We need the piece that closes the back of a size 25 strain-wave reducer and carries the input bearing and brake. Measure z from the back of the reducer's flange toward the motor.

The flange is 107 mm across, with eight M5 screws on a 96 circle. Its spigot is 67 × 3, with an O-ring of 1.5 cord round its root. The input shaft runs at up to 5,400 rpm in a 6003 bearing (35 outside) from z = 15 to 25, and in a 15 × 26 × 7 lip seal from z = 5 to 12. The brake, 58 across with a 31 bore, seats at z = 25 with three M3 × 25 screws on a 50 circle; it is 19 long and holds 1 N m. A housing with a 60 bore slides over the brake and shares the flange screws.

Grease must stay in when that housing is off. Two per robot, 100 a year.

Everything here is round and coaxial, so I turn it from 6061 bar in two chuckings and drill it. The loads are small; the neighbours' diameters set the shape.

A 5 mm flange of 107 takes the eight screws. Some of them can bear directly on it and keep the reducer shut without the housing. Behind it a 59.95 mm boss centres the housing.

The front bore takes the spigot 3.3 mm deep, so the flange faces meet before the spigot bottoms. A 70.9 mm corner recess, 1.15 deep, squeezes the O-ring.

From the rear, the 35 mm bearing bore ends at a shoulder, and a short taper leads on into the 26 mm seal bore. The seal therefore goes in through the bearing's seat, against a lip with a 22 bore. The taper alone would be too blunt to lead it in: closing from 32 to 26 in 0.8 mm, it would stand 75° from the axis where a seal wants 15 to 30°, and its edge could shave the seal's outside and let grease past. So the mouth of the seal bore has a chamfer 1 mm long at 20° to the axis, from 26.7 at z = 12 down to 26 at z = 11; 6 mm of straight bore still holds the seal. The brake's flange covers the bearing's outer ring, so no circlip is needed there. Three blind M3 threads take 6 mm of screw.

The part in CadQuery (millimetres):

```python
"""Adapter 25."""

import math
import cadquery as cq

PITCH = {2.5: 0.45, 3: 0.5, 4: 0.7, 5: 0.8, 6: 1, 8: 1.25, 10: 1.5}
CLEARANCE = {2.5: 2.9, 3: 3.4, 4: 4.5, 5: 5.5, 6: 6.6, 8: 9, 10: 11}
SLIP = 0.05
LEAD = 0.5  # lead-in chamfer
SEAL_LEAD = (0.73, 1)  # chamfer in the mouth of the seal's bore: on the diameter, and along z; 20 degrees to the axis


class MEDIUM:
    seal = (15, 26, 7)
    seal_z = 5
    bearing = ("6003", 17, 35, 10, 22.8)
    seat = 25
    room = (60, 60)
    rim = 5
    cord = 1.5

    class brake:
        pcd = 50
        screw = (3, 25)
        length = 19


class R25:
    od = 107
    spigot = (67, 3)
    bolts = (96, 8, 5)
    input = MEDIUM


def circle_of(d, n, start=None):
    """n points on a circle, straddling the x axis."""
    turns = [math.radians((180 / n if start is None else start) + 360 * k / n) for k in range(n)]
    return [(d / 2 * math.cos(t), d / 2 * math.sin(t)) for t in turns]


def turned(profile):
    """Revolves (diameter, z) points about z."""
    return cq.Workplane("XZ").polyline([(d / 2, z) for d, z in profile]).close().revolve(360, (0, 0, 0), (0, 1, 0))


def bored(body, z, points, d, depth):
    """Flat-bottomed holes into the face at height z."""
    tools = cq.Workplane("XY", origin=(0, 0, z)).pushPoints(points).circle(d / 2).extrude(-depth)
    return body.cut(tools)


def tapped(body, z, points, m, depth):
    """Threads at their major diameter; a blind one is drilled two pitches deeper."""
    body = bored(body, z, points, m, depth)
    return bored(body, z, points, tap_drill(m), depth + 2 * PITCH[m])


def tap_drill(m):
    return {2.5: 2.05, 8: 6.8}.get(m, round(m - PITCH[m], 1))


def thread_depth(m, screw, grip):
    return screw - grip + 1.5 * PITCH[m]


def adapter_profile(unit):
    """Outside and inside, each as (diameter, z) from the reducer's side."""
    i, (spigot, deep), c = unit.input, unit.spigot, LEAD
    groove, bore, wide = spigot + 2.6 * i.cord, i.bearing[2], i.bearing[3]
    outer = [(unit.od - 2 * c, 0), (unit.od, c), (unit.od, i.rim), (i.room[0] - SLIP, i.rim), (i.room[0] - SLIP, i.seat - c), (i.room[0] - SLIP - 2 * c, i.seat)]
    front = [(groove, 0), (groove, 0.77 * i.cord), (spigot, 0.77 * i.cord), (spigot, deep + 0.3), (i.seal[1] - 4, deep + 0.3)]  # O-ring corner and pilot
    rear = [(i.seal[1] - 4, i.seal_z), (i.seal[1], i.seal_z), (i.seal[1], i.seal_z + i.seal[2] - SEAL_LEAD[1]), (i.seal[1] + SEAL_LEAD[0], i.seal_z + i.seal[2]), (bore - 3, i.seal_z + i.seal[2] + 0.8), (bore - 3, i.seat - wide), (bore, i.seat - wide), (bore, i.seat - c), (bore + 2 * c, i.seat)]
    return outer, front, rear


def brake_holes(i):
    return circle_of(i.brake.pcd, 3, 30)


def brake_thread(i):
    return thread_depth(*i.brake.screw, i.brake.length)


unit = R25

i, (outer, front, rear) = unit.input, adapter_profile(unit)
part = turned(outer + (front + rear)[::-1])
part = bored(part, i.rim, circle_of(*unit.bolts[:2]), CLEARANCE[unit.bolts[2]], i.rim)
part = tapped(part, i.seat, brake_holes(i), i.brake.screw[0], brake_thread(i))

result = part
```
